- The tail of a robotic fish swings on two short upright pivots, one above and one below an aluminium frame. This is the pivot.
- Frame: flat face, with 12 mm of metal behind it before the drive's bearing. The frame can be reamed to suit.
- Ball bearing in the tail's arm: 6 x 13 x 5 mm. Its inner ring is 8.2 mm across, and its near face must stand 1.5 mm off the frame, so that the arm swings clear.
- Nothing may stand out beyond the bearing's far face.
- Motion: 18.7 degrees each way, up to 2.7 times a second.
- Load: about 200 N sideways at the upper bearing, the worse of the two, when someone grabs the tail.
- Always in fresh water. 40 a year.

Always wet and lightly loaded, the pin can be plain 316 stainless, turned on the bar.

It has three lengths. The shank is 6.02 mm across and 8 mm long, a press fit in a 6 mm reamed hole, and stops well short of the drive's bearing. The collar is 1.5 mm thick, which sets the arm's distance from the frame. At 8 mm across it touches only the bearing's inner ring. The journal is 6.005 mm across and 5 mm long, a light press in the bearing, and ends flush with it.

The load acts in the middle of the bearing, 4 mm from the frame. The bending stress is 200 x 4 / 21 = 38 MPa, so 6 mm is ample. Both ends are chamfered to start the presses.

The model, in CadQuery:

```python
"""Hinge pin. The collar's underside lies on z = 0."""

import cadquery as cq

BREAK = 0.3
HINGE_BEARING = (6, 13, 5)
K5 = 0.005
PRESS = 0.02
HINGE_SHANK_L, HINGE_COLLAR_D, HINGE_COLLAR_T = 8, 8, 1.5


def turned(points):
    """A round piece about Z, from the (diameter, z) corners of its half section."""
    return (
        cq.Workplane("XZ")
        .polyline([(d / 2, z) for d, z in points])
        .close()
        .revolve(360, (0, 0), (0, 1))
    )


shank, journal, top = HINGE_BEARING[0] + PRESS, HINGE_BEARING[0] + K5, HINGE_COLLAR_T + HINGE_BEARING[2]

result = turned([
    (0, -HINGE_SHANK_L),
    (shank - 0.6, -HINGE_SHANK_L),
    (shank, 0.6 - HINGE_SHANK_L),
    (shank, 0),
    (HINGE_COLLAR_D, 0),
    (HINGE_COLLAR_D, HINGE_COLLAR_T),
    (journal, HINGE_COLLAR_T),
    (journal, top - BREAK),
    (journal - 2 * BREAK, top),
    (0, top),
])
```
